Each drive unit of a window cleaning robot stands over a slot in the floor, and the space inside it is under 3,000 Pa of suction. Seal the joint between unit and floor.

Datum is the slot's centre on the floor's upper face. The slot measures 22 x 115.2 mm with R 3 corners. Round it the floor is recessed by 0.6 mm, over 28.8 x 122 mm, with R 3.1 corners. The unit's foot is a flat frame, 26.2 x 120.8 mm outside, with side walls 2 mm thick. Screwed down, it stops 0.7 mm above the floor's upper face. Under suction the floor may sag away from it by up to 0.3 mm. The unit's wheels and belt reach down through the slot, and the belt's guide passes the slot's long edges at 0.15 mm.

The joint sees water and cleaning liquid. It is opened only for repair. Workers lay the seal in by hand and can't adjust it. Yearly need: 200,000.

The foot stops 0.7 mm above the floor and the recess is 0.6 mm deep, so the seal has 1.3 mm to fill. Closed-cell foam 2 mm thick is squeezed by 0.7 mm there. If the floor sags by 0.3 mm, 0.4 mm of squeeze is left. That is for new foam. Squeezed for years it takes a set, and once it has lost 0.4 of the 0.7 mm, or 57%, a sagging floor opens the joint. So the foam must be EPDM rubber that loses 40% of its squeeze at most over those years: that is 0.28 mm, and 0.12 mm of squeeze is left. Data sheets give the set after a day or so, which doesn't prove this. Before the sheet is ordered, samples of the thinnest that the supplier may deliver must be aged warm and wet, squeezed to 1.3 mm, and must then spring back to more than the 1.6 mm under a sagging floor. Foam also gives way easily, so the screws aren't loaded much, and closed cells don't soak up water.

A plain flat frame is enough, and a steel-rule die cuts it from sheet in one stroke. It is 28.6 x 121.8 mm outside, 0.1 mm a side smaller than the recess, which keeps it from shifting outward. The opening is 22.2 x 115.4 mm, so the foam starts 0.1 mm back from the slot's edge. That leaves a band 3.2 mm wide, which covers the foot's 2 mm side walls and reaches 1.2 mm beyond them on the outside.

Toward the slot the recess is open, and the long, soft sides of a loose frame could bow inward. From 0.25 mm on, the belt's guide can catch them as the unit is lowered, and a side that slips by 3.2 mm no longer seals. So the sheet has a self-adhesive underside, an acrylic film 0.1 mm thick at most, which stands water and cleaning liquid. Workers pull off its backing paper, lay the long sides against the recess's outer wall, 0.35 mm clear of the guide, and press them down. The film comes on top of the foam's 2 mm, so it raises the squeeze to 0.8 mm at most. With 40% of that lost, 0.18 mm is left under a sagging floor, so the film takes nothing from the 0.12 mm above. Foam thinner than 2 mm leaves less, which is why the thinnest is tested. At a repair, a frame that has to come out is peeled off and a new one stuck in.

The model, in build123d:

```python
"""Track gasket, not yet squeezed. z = 0 is its underside, on the recess's bottom, 0.6 mm below the floor's upper face.
The adhesive film under it, 0.1 mm at most, isn't drawn."""

from build123d import *

GASKET_WIDTH = 3.2
TRACK_GASKET = 2.0
MOUTH_X = 22.0
MOUTH_Y = 115.2
MOUTH_R = 3.0


def rect(width, height, radius=0.0, at=(0, 0)):
    with BuildSketch() as s, Locations(at):
        RectangleRounded(width, height, radius) if radius else Rectangle(width, height)
    return s.sketch


def track_gasket_outline(play=0.0):
    rim = 2 * (GASKET_WIDTH + play) + 0.2
    return rect(MOUTH_X + rim, MOUTH_Y + rim, MOUTH_R + play)


with BuildPart() as p:
    extrude(track_gasket_outline() - rect(MOUTH_X + 0.2, MOUTH_Y + 0.2, MOUTH_R), TRACK_GASKET)

result = p.part
```
